Pulling this knob frees the folded deck of a treadmill. It sits on the end of a sprung pin with 8 mm of M6 thread. With the pin home, that thread starts 1 mm beyond the end of a round spring housing, 19 mm across; the knob then travels 7 mm outward. The spring resists with 8 N at first and 14 N when drawn, but an impatient user may tug with 100 N. Fingers must get a hold from any side, perhaps with sweaty hands, and should not be pinched between knob and housing. It is used indoors, and 50,000 are needed each year.

Since the pin can turn, the knob is round and has no top or bottom. It is a PA6 cap, 36 mm across and 22 high, large enough for two or three fingers to hook behind its rim. The outer edge is rounded at 5 mm.

PA6 alone would hold an M6 thread poorly over many pulls, so the hub has a seat for a pressed-in metal insert, about 8.6 mm over the knurl, as stock M6 inserts are, and 8 long. A 100 N tug would shear a seat that grips at only 0.5 MPa. The seat is about 8 mm across, or what the insert's maker asks. It tapers from 8.1 mm at the mouth to 7.94 at the insert's far end, so the knurl bites over its whole length. A 7 mm insert in a seat that tapers from 7.08 mm to 6.92 would be loose over half its length and could pull out. The hub is 15 mm across, which leaves a 3.5 mm wall.

The hub stops short of the housing when the pin is home. Round it the skirt reaches 9 mm lower, and its 31 mm opening passes over the 19 mm housing, so the gap is inside the cap and away from fingers. A skirt of 3 mm would hide the gap only with the pin home: with the knob drawn 7 mm, its rim would stand 5 mm beyond the housing's end, and a fingertip hooked behind it could slip in and be nipped as the knob springs back. Drawn 7 mm, the 9 mm skirt still reaches 1 mm past the housing's end, and with the pin home 18 mm remain behind the rim for fingers. With a plain pin, though, only the spring ends the knob's travel, and a hard tug closes it and draws the knob about 7 mm farther, which would open the gap again. So the pin's designer is asked for a shoulder inside the spring, 8 mm across and 16 long from the pin's collar, that meets the housing's end wall after 8 mm of travel. The rim is then level with the housing's end, and the 6 mm left round the housing is too narrow for a fingertip. Skirt and top are about 2.5 mm thick, with the space between skirt and hub cored out, so the cap cools evenly. All sides taper, and a plain two-part mould makes it.

CAD program (OpenSCAD, mm):

```openscad
// Latch knob.

$fn = 96;

eps = 0.01;
fillet_steps = 24;

module turned(points) {
    rotate_extrude() polygon(points);
}

// A boss or core pin that is d across at z0 and narrows toward z1,
// where its rim is rounded to the radius fillet.
module peg(d, z0, z1, draft, fillet) {
    up = sign(z1 - z0);
    zc = z1 - up * fillet;
    rc = d / 2 - abs(zc - z0) * tan(draft) - fillet / cos(draft);

    turned(concat(
        [[0, z0], [d / 2, z0]],
        [for (i = [0 : fillet_steps])
            let (a = draft + (90 - draft) * i / fillet_steps)
            [rc + fillet * cos(a), zc + up * fillet * sin(a)]],
        [[0, z1]]
    ));
}

// The hollow under the cap, and the seat for an M6 insert that is 8.6 over its knurl.
module knob_room() {
    turned([
        [0, -9 - eps], [15.5, -9 - eps], [15.5, -9],
        [14.6, 8.5], [12.7, 10.5], [7.7, 10.5],
        [7.5, 0], [4.05, 0], [3.95, 10], [0, 10]
    ]);
}

// The skirt hides the end of the spring housing even when the knob is drawn
module knob() {
    difference() {
        peg(36, -9, 13, draft = 3, fillet = 5);
        knob_room();
    }
}

knob();
```
